Four infrared emitters and one receiver share a small case, and this is its top: it must close the case and keep the emitters' stray light from the receiver. With z 0 at the joint, the lower case has a rim of 30.6 x 27 mm and holds a board whose upper face is at z -2.2, the receiver at its centre; 1.4 mm screws come up through the board at (±12, ±10.4) to z 1. A light guide 6 mm in diameter rises through the top over the receiver, its 8 mm flange ending at z 5.15; in each side, level with the joint, sits a 6 mm tube whose flange ends 2.1 mm inside the outer face, with a 3.8 mm LED behind it that must not be pushed back. Yearly need: 200,000.

Stray light decides the inside. A round shroud, 9 mm in bore, hangs from the roof down to the board at z -2.2, so no straight path is left from an emitter to the receiver. It also clears the light guide's 8 mm flange, which is glued under the roof.

The lid is an ABS moulding with 1 mm walls, and everything inside points down, in the draw of the core. Four 3 mm posts also reach z -2.2: the screws pull them onto the board and so clamp it without parts of its own. Their pilots are 5.2 mm deep, more than the screws need.

Behind each tube's flange stand two ribs, one on either side of the LED and 0.15 mm away at their tips. A push on the tube ends there, but not soon enough as drawn: the tube's back is flat and touches the LED's flange, so the LED is pushed back 0.15 mm on its leads first. So the tube's designer is asked for a recess, before the parts are made, 4.2 mm across and 0.4 mm deep in the tube's back, over the LED's flange, which leaves the LED 0.25 mm clear when the ribs stop the tube. The ribs reach down to z -1.9, past the tube's axis. A single rib above the LED, from z 2.3 up, would let the tube tip about 5° in its seat: at the LED's lower edge, 4.2 mm further down, that adds about 0.35 mm to the 0.15, more than the recess gives. The ribs are 3 mm deep along the push, for stiffness, and start 2.3 mm from the LED's axis, clear of its flange and of the recess. The sides have half-round seats, so the tubes are trapped when the case closes.

The part in CadQuery (millimetres):

```python
"""Head lid."""

import math
import cadquery as cq

WALL = 1.0
THIN = 0.95
DRAFT, SEAM = 0.7, 0.2  # degrees; the chamfer that marks a seam
SMALL_PILOT = 1.1
SMALL_BOSS = 3.0
CASE_W = 30.6
CASE_L = 27
CASE_H = 12.3
CASE_R = 2.3
CASE_SCREWS = (12, 10.4)
EMITTER_D = 6
EMITTER_BACK = 2.1
LAMP_FLANGE = 3.8
CASE_BOARD_Z = -3.0
DOME_D = 6
SHROUD_D = 9
BOARD_T = 0.8


def lean(height, draft=DRAFT):
    return abs(height) * math.tan(math.radians(draft))


def pad(x0, x1, y0, y1, z0, z1, draft=DRAFT):
    """The rectangle lies at z0, and narrows toward z1."""
    w, l, by = x1 - x0, y1 - y0, lean(z1 - z0, draft)
    return (
        cq.Workplane("XY", origin=((x0 + x1) / 2, (y0 + y1) / 2, z0))
        .rect(w, l)
        .workplane(offset=z1 - z0)
        .rect(w - 2 * by, l - 2 * by)
        .loft(ruled=True)
    )


def rib(x0, x1, y0, y1, tip, root):
    """The rectangle is the rib's tip; it thickens toward its root."""
    return pad(x0, x1, y0, y1, tip, root, -DRAFT)


def cones(points, d0, d1, z0, z1):
    cone = cq.Solid.makeCone(d0 / 2, d1 / 2, z1 - z0)
    return cq.Workplane("XY", origin=(0, 0, z0)).pushPoints(points).eachpoint(cone, True)


def bosses(points, d, tip, root):
    """d across at its tip, and thicker toward its root."""
    return cones(points, d, d + 2 * lean(root - tip), tip, root)


def pilots(points, d, start, end):
    """The drafted hole in which a screw cuts its thread; d across at half its depth."""
    return cones(points, d + lean(end - start), d - lean(end - start), start, end)


CASE_HOLES = [(sx * CASE_SCREWS[0], sy * CASE_SCREWS[1]) for sx in (-1, 1) for sy in (-1, 1)]
EMITTERS = [(270, CASE_L / 2), (0, CASE_W / 2), (90, CASE_L / 2), (180, CASE_W / 2)]  # direction, distance of the face


def case_half(wall):
    """The upper half of the case, or the room in it."""
    w, l, h = CASE_W / 2 - wall, CASE_L / 2 - wall, CASE_H / 2 - wall
    half = pad(-w, w, -l, l, 0, h, 1)
    half = half.faces(">Z").edges("<X or >X").fillet(CASE_R - wall)
    return half if wall else half.faces("<Z").edges().chamfer(SEAM)


def emitter_seat(angle, reach):
    return (
        cq.Workplane("YZ", origin=(reach - 1.5, 0, 0))
        .circle((EMITTER_D + 0.1) / 2)
        .extrude(2.5)
        .rotate((0, 0, 0), (0, 0, 1), angle)
    )


def make_head_lid():
    foot = CASE_BOARD_Z + BOARD_T
    root = CASE_H / 2 - 0.5
    lid = case_half(0).cut(case_half(WALL))
    for angle, reach in EMITTERS:
        lid = lid.cut(emitter_seat(angle, reach))
    lid = lid.cut(cq.Workplane("XY").circle(DOME_D / 2 + 0.05).extrude(CASE_H))

    # A shroud reaches down onto the board all round the receiver, and shuts the emitters' stray light out
    shroud = bosses([(0, 0)], SHROUD_D + 2 * THIN - 0.1, foot, root).cut(
        cones([(0, 0)], SHROUD_D, SHROUD_D - 2 * lean(CASE_H / 2 - foot), foot, CASE_H / 2)
    )
    lid = lid.union(shroud)

    # Posts that press the board onto the base
    lid = lid.union(bosses(CASE_HOLES, SMALL_BOSS, foot, root))
    lid = lid.cut(pilots(CASE_HOLES, SMALL_PILOT, foot, foot + 5.2))

    # Two ribs behind each tube's flange, beside the LED, stop a tube that is pushed in, after 0.15;
    # the tube's back still needs a recess, 0.4 deep, to keep it off the LED until then
    for angle, reach in EMITTERS:
        back, beside = reach - EMITTER_BACK - 0.15, LAMP_FLANGE / 2 + 0.4
        for y in (-beside - 0.8, beside):
            stop = rib(back - 3, back, y, y + 0.8, foot + 0.3, root)
            lid = lid.union(stop.rotate((0, 0, 0), (0, 0, 1), angle))
    return lid


result = make_head_lid()
```
